A pendulum block with geophones swings in an oil-filled cup. Something soft must catch it before it strikes metal.

- Block: a Ø50 cylinder, hung from a pivot on its axis, free to lean in any direction. Its foot is 68 mm below the pivot when it hangs upright.
- It must stop at 30° from upright, whichever way it leans.
- Place: a ledge in the cup, 44 mm below the pivot, between Ø118 and the cup's Ø128 wall.
- A gimbal hoop swings above and comes down to 30 mm below the pivot.
- Contact force: a few newtons when the ship's crane snatches.
- Silicone oil, −2 to 40 °C, for years, without service.
- 30 a year.

One ring can stop the block in every direction, because a leaning cylinder traces a cone. At 30° the block's side, 44 mm below the pivot, is (25 + 44 × sin 30°) / cos 30° = 54.3 mm from the axis. The bore is therefore 108.5 mm. The block leans outward toward its foot, so it meets the ring's lower edge first, and the thickness does not change the angle.

The outside is 127.8 mm, 0.2 mm less than the wall, so the ring drops in and is backed by the cup when it is pushed outward. It rests on 5 mm of ledge and is glued there.

NBR stands silicone oil and is sold as sheet. A flat ring cut from 6 mm sheet needs no mould. Its top lies 38 mm below the pivot, 8 mm clear of the hoop.

The part in build123d (millimetres):

```python
"""Stop ring, drawn up from its underside, which lies on the ledge 44 mm below the pivot."""

from math import cos, radians, sin
from build123d import *

SWING = 30
CUP_BORE = 128
CUP_LEDGE = -44
BLOCK_D = 50
STOP_T, STOP_PLAY = 6, 0.2
STOP_BORE = round(2 * (BLOCK_D / 2 - CUP_LEDGE * sin(radians(SWING))) / cos(radians(SWING)), 1)
UP = (Align.CENTER, Align.CENTER, Align.MIN)
d = CUP_BORE - STOP_PLAY
bore = STOP_BORE
length = STOP_T

with BuildPart() as piece:
    Cylinder(d / 2, length, align=UP)
    Hole(bore / 2)

result = piece.part
```
